Two metal bases in a powered artificial knee stand 59.5 mm apart, and an M5 × 80 screw of class 10.9 passes up through the lower one into a thread in the upper. A spacer on that screw must hold them apart and let the joint carry up to 4.7 kN of push, and pull as well, and about 2 kN at each of 3 million steps. It should stretch and shorten as little as possible, because it shares the load with an aluminium frame. The upper base meets it with a flat round boss 10 mm across, the lower with a flat face. Battery cases on either side leave a gap 10.75 mm wide. The place is damp but not flooded. We need 600 a year.

The screw is tightened to about 8 kN, so the spacer stays squeezed when the joint pulls. When it pushes, the spacer may see 8 + 4.7 = 12.7 kN. I make it a plain tube, 10 mm outside to match the boss and 6 inside, which leaves half a millimetre round the screw. That lets the tube slip further sideways than the 0.375 mm between it and either battery case, so it is held flush with the boss all round while the screw is tightened. Its ends are the weakest section: with 0.3 mm chamfers they bear on 41 mm², or about 310 MPa.

Tempered 42CrMo4 carries that easily. Aluminium might hold too, but it is a third as stiff and would leave more of the load to the frame. The tube is turned from bar with both faces square to the bore, since a tilted face would bend the screw. Nickel plating keeps the damp off.

CAD program (CadQuery, mm):

```python
"""Tie tube. The tie screw clamps it between the two bases, so that it pulls as well as pushes."""

import cadquery as cq

HEEL_Z = 163
TIE_TUBE = (6, 10)
TIE_BOSS = 10
TIE_TOP = HEEL_Z - TIE_BOSS
BASE_TOP = 93.5

bore, outside, long = TIE_TUBE[0] / 2, TIE_TUBE[1] / 2, TIE_TOP - BASE_TOP
tube = (
    cq.Workplane("XY")
    .circle(outside)
    .circle(bore)
    .extrude(long)
    .edges(cq.selectors.RadiusNthSelector(-1))
    .chamfer(0.3)
)

result = tube
```
